Each goods compartment of a delivery robot is a plastic box 310 mm wide, held at its front and back edges. Its floor would drum and sag under an order, so it wants support in between.

- The floor's underside rises toward the rear by 0.6° above a flat, level support. The gap is 1.2 mm at 114 mm behind the mouth and 1.5 mm at 144 mm.
- The support is solid from 40 to 225 mm behind the mouth, and to 130 mm either side of centre.
- Load: 10 kg, anywhere on the floor.
- The box slides in from the rear with the part already on it.
- 4,000 a year, dry indoor use.

Because the gap is a wedge, the filler must be soft enough to follow it. A 2 mm foam strip placed between 114 and 144 mm behind the mouth is squeezed by 25 to 40%, so it touches over its whole width and stops the drumming.

The strip is 240 mm long across the box and 30 mm wide. That supports most of the floor's width and stays on the solid part of the support. If the whole 10 kg rests on it, the pressure is 98 N / 7,200 mm² = 14 kPa.

Self-adhesive foam sheet is cut on a steel-rule die. The adhesive holds the strip to the box while it slides into place, and 5 mm corner radii keep the ends from lifting as they rub along the support.

The part in build123d (millimetres):

```python
"""Liner pad."""

from build123d import *

PAD_R = 5
LINER_PAD = (240, 30, 2)


def patch(plane, centres, width, height=None, radius=0):
    """Circles, or rectangles with round corners, on a plane."""
    with BuildSketch(plane) as sketch:
        with Locations(*centres):
            if height is None:
                Circle(width / 2)
            elif radius >= min(width, height) / 2:
                SlotOverall(max(width, height), min(width, height), rotation=90 * (height > width))
            elif radius:
                RectangleRounded(width, height, radius)
            else:
                Rectangle(width, height)
    return sketch.sketch


size = LINER_PAD
radius = PAD_R

with BuildPart() as foam:
    extrude(patch(Plane.XY, [(0, 0)], *size[:2], radius), amount=size[2])

result = foam.part
```
